- Holds a drone's folded left front arm against the left rear leg while the machine is carried or driven. Left is meant facing aft.
- Datum: a 4.5 mm cross hole in the leg, on the leg's axis. The leg is a 25 mm tube.
- The arm is a 40 mm tube. Abreast of the datum its axis passes 48.7 mm outboard of the leg's axis and 0.4 mm above the datum, 3.7 degrees off square to that offset: toward the hinge it runs outward. The leg leans 32 degrees from the plane square to the arm.
- The arm swings in by hand from outboard, on a path that rises 12 degrees from the line of that offset.
- A hose guard on the arm reaches from 14 mm on the hinge side of the datum to 30 mm on the rotor side. Within 8 mm above and below the datum it stays 21 mm off the leg's axis. Stay clear of it.
- The leg's upper end sits in a socket of 30 mm diameter, which begins 15 mm up the leg from the datum.
- The arm's own hinge carries its weight and brakes it with 2.6 N m. The hook only stops it from swinging out.
- Outdoors, pesticide. 10,000 a year.

The arm has to snap in and out by hand, so the hook needs a springy jaw, and glass-filled nylon moulds it in one piece with its foot.

The cradle has a 20.4 mm inner radius round the 20 mm tube and is 2.4 mm thick. It is open above. Below, it wraps 25 degrees past the tube's middle, so the tube has to push the jaw down about 2 mm to pass. The arm runs askew, and at the jaw it passes 1.4 mm farther out than abreast of the screw, and 0.4 mm above the screw's level. The cradle's middle therefore sits out and up by as much. Centred on the arm's offset at the screw, the jaw would be pushed down only 1.3 mm. A rounded lip leads it in, and the whole mouth is turned 12 degrees to suit the arm's path.

The hose guard sits right beside the leg. I therefore put the 10 mm wide jaw 23 mm from the screw, toward the hinge, which leaves 3 mm to the guard at the cradle's back, where the skewed arm brings it nearest.

The foot is a 16 mm wide pad, about 3 mm thick, for one M4 screw through the leg's hole. It touches the round leg along a line and relies on friction against turning. With so little load I accept that.

The part in FreeCAD (millimetres):

```python
"""Leg hook left. The origin lies 23 mm from the brief's datum, toward the arm's hinge; x points outboard, y up, z toward the rotor."""

import math
import FreeCAD as App
import Part
from FreeCAD import Vector

ARM_Z = 495
SIDE_ROTOR, SWEEP, SIDE_ARM = (836, 434), 16, 640  # rotor place, arm angle, hinge to rotor
FOLD = 107.5
HINGE_ROLL = (13, 17)
CLEAR = {2: 2.4, 3: 3.4, 4: 4.5, 5: 5.5, 6: 6.6}
PIN_Y = 14
SKID_X, SKID_Z, SPLAY, RAKE = 230, 21, 8.4, 20
LEG_D = 25
LEG_START = 178
LEG_STUB = 54
LEG_BEND = 65
LEG_L = 351
HOOK_R = 20.4
LEG_HOOK_W, LEG_HOOK_LEAD = 10, 23  # the leg's hook stands this far ahead of its bolt
JAW_T = 2.4
JAW_WRAP, JAW_LIP = 25, (4, 55)  # degrees past the tube's middle; radius and turn of the lip that leads the tube in


def way(frame, x=0, y=0, z=0):
    """A direction given in a frame, in the product's axes."""
    return frame.Rotation.multVec(Vector(x, y, z))


def place(x=0, y=0, z=0, axis=Vector(0, 0, 1), angle=0):
    """A frame at a point, turned about an axis."""
    return App.Placement(Vector(x, y, z), App.Rotation(axis, angle))


def lean(height, angle):
    return abs(height) * math.tan(math.radians(angle))


def side_pod(sx, sy):
    return place(sx * SIDE_ROTOR[0], sy * SIDE_ROTOR[1], ARM_Z, angle=90 - sx * (90 - sy * SWEEP))


def side_hinge(sx, sy):
    """x runs out along the arm, y the way it folds: front arms back and down, rear arms forward and up."""
    roll = 90 + sx * sy * (90 - sy * HINGE_ROLL[sy > 0])
    return side_pod(sx, sy) * place(-SIDE_ARM, axis=Vector(1, 0, 0), angle=roll)


def folded_arm(sx, sy):
    return side_hinge(sx, sy) * place(y=PIN_Y, angle=FOLD) * place(y=-PIN_Y)


def folded(sx, sy):
    """The axis of a folded side arm: a point and a direction."""
    arm = folded_arm(sx, sy)
    return arm.Base, way(arm, x=1)


def mouth_angle(hook, sy):
    """The slope, in a right-hand hook's frame, on which its arm swings out."""
    out = way(folded_arm(1, sy), y=-1)
    return round(90 - math.degrees(out.getAngle(way(hook, y=1))))


def leg_frame(sx, sy):
    """x runs along the skid toward this leg, y up in the leg's plane."""
    along = Vector(0, sy, 0)
    up = Vector(-sx * math.sin(math.radians(SPLAY)), 0, math.cos(math.radians(SPLAY)))
    return App.Placement(Vector(sx * SKID_X, 0, SKID_Z), App.Rotation(along, up, along.cross(up), "ZXY"))


LEG_TOP = place(LEG_START + LEG_STUB, LEG_BEND, angle=RAKE) * place(LEG_BEND, LEG_L)


def leg_axis(sx, sy):
    """From the top of a leg downward."""
    top = leg_frame(sx, sy) * LEG_TOP
    return top.Base, way(top, y=-1)


def leg_hook_frame(sx):
    """Where a folded front arm crosses the rear leg: x out from the leg's axis, y up, z along the arm."""
    leg, leg_way = leg_axis(sx, 1)
    arm, arm_way = folded(sx, -1)
    out = Vector(sx * math.cos(math.radians(SPLAY)), 0, math.sin(math.radians(SPLAY)))
    across = arm_way.cross(out)
    down = round((arm - leg).dot(across) / leg_way.dot(across))
    if across.z < 0:
        across = across * -1
    return App.Placement(leg + leg_way * down, App.Rotation(out, across, out.cross(across), "ZXY"))


# the jaw's middle, where the skewed arm passes farther out than at the bolt
to_hook = (leg_hook_frame(1) * place(z=LEG_HOOK_LEAD)).inverse()
arm_point, arm_way = folded(1, -1)
arm_point, arm_way = to_hook.multVec(arm_point), to_hook.Rotation.multVec(arm_way)
crossing = arm_point - arm_way * (arm_point.z / arm_way.z)
LEG_HOOK_X, LEG_HOOK_Y = round(crossing.x, 1), round(crossing.y, 1)


def polar(center, radius, angle):
    a = math.radians(angle)
    return center + Vector(radius * math.cos(a), radius * math.sin(a), 0)


def outline(arcs, z):
    """A closed wire at height z through arcs (centre, radius, start angle, end angle), joined by straight lines."""
    edges = []
    for (center, radius, start, end), following in zip(arcs, arcs[1:] + arcs[:1]):
        last = polar(center, radius, end)
        edges.append(Part.Arc(polar(center, radius, start), polar(center, radius, (start + end) / 2), last).toShape())
        first = polar(*following[:3])
        if last.distanceToPoint(first) > 1e-6:
            edges.append(Part.LineSegment(last, first).toShape())
    wire = Part.Wire(edges)
    wire.translate(Vector(0, 0, z))
    return wire


LEG_HOOK_SEAT = LEG_D / 2 + 3

draft_at_hole = lean(LEG_HOOK_LEAD, 0.6)
foot = LEG_D / 2 - draft_at_hole, LEG_HOOK_SEAT + draft_at_hole - 0.05


def foot_corners(inset):
    """The rounded corners of the foot, counterclockwise from the lower left."""
    r = 1 - inset
    return [
        (Vector(foot[0] + 1, -7, 0), r, 180, 270),
        (Vector(foot[1] - 1, -7, 0), r, 270, 360),
        (Vector(foot[1] - 1, 7, 0), r, 0, 90),
        (Vector(foot[0] + 1, 7, 0), r, 90, 180),
    ]


def jaw(back, turn, inset):
    """A clip for a folded arm, open toward +x; its fixed back starts at this angle. The tube springs the lower jaw aside, which then holds it."""
    middle = Vector(LEG_HOOK_X, LEG_HOOK_Y, 0)
    radius, half = HOOK_R + JAW_T / 2, JAW_T / 2 - inset
    start, end = back + turn, 270 + JAW_WRAP + turn
    lip = polar(middle, radius + JAW_LIP[0], end)
    lip_start, lip_end = end - 180, end - 180 - JAW_LIP[1]

    # notches between the neck and the jaw
    notch_y, notch_r = 1.3 + 1.2, 1.2 + inset
    reach = HOOK_R + JAW_T + 1.2
    low = Vector(LEG_HOOK_X - math.sqrt(reach**2 - (LEG_HOOK_Y + notch_y) ** 2), -notch_y, 0)
    high = Vector(LEG_HOOK_X - math.sqrt(reach**2 - (LEG_HOOK_Y - notch_y) ** 2), notch_y, 0)
    low_angle = math.degrees(math.atan2(middle.y - low.y, middle.x - low.x))
    high_angle = math.degrees(math.atan2(middle.y - high.y, middle.x - high.x))

    return [
        (low, notch_r, 90, low_angle),
        (middle, radius + half, 180 + low_angle, end),
        (lip, JAW_LIP[0] - half, lip_start, lip_end),
        (polar(lip, JAW_LIP[0], lip_end), half, lip_end + 180, lip_end + 360),
        (lip, JAW_LIP[0] + half, lip_end, lip_start),
        (middle, radius - half, end, start),
        (polar(middle, radius, start), half, start + 180, start + 360),
        (middle, radius + half, start, 180 + high_angle),
        (high, notch_r, high_angle, -90),
    ]


def side(z):
    """The foot, neck and jaw at height z, narrower away from the parting plane."""
    inset = lean(z, 0.6)
    corners = foot_corners(inset)
    neck_low = (Vector(foot[1] + 1.2, -2.5, 0), 1.2 + inset, 180, 90)
    neck_high = (Vector(foot[1] + 1.2, 2.5, 0), 1.2 + inset, -90, -180)
    clip = jaw(165, mouth_angle(leg_hook_frame(1), -1), inset)
    return outline(corners[:2] + [neck_low] + clip + [neck_high] + corners[2:], z)


sx = -1

# Its jaw stands ahead of the leg, clear of the arm's hose block. The mould parts in the jaw's middle.
hook = Part.makeLoft([side(-LEG_HOOK_W / 2), side(0), side(LEG_HOOK_W / 2)], True, True)

foot_end = -sx * (LEG_HOOK_LEAD + 7)
block = Part.makeLoft([outline(foot_corners(lean(z, 0.6)), z) for z in (0, foot_end)], True, True)

hole = Part.makeCylinder(CLEAR[4] / 2, LEG_HOOK_SEAT + 1, Vector(0, 0, -sx * LEG_HOOK_LEAD), Vector(1, 0, 0))

result = hook.fuse(block).removeSplitter().cut(hole)
Part.show(result)
```
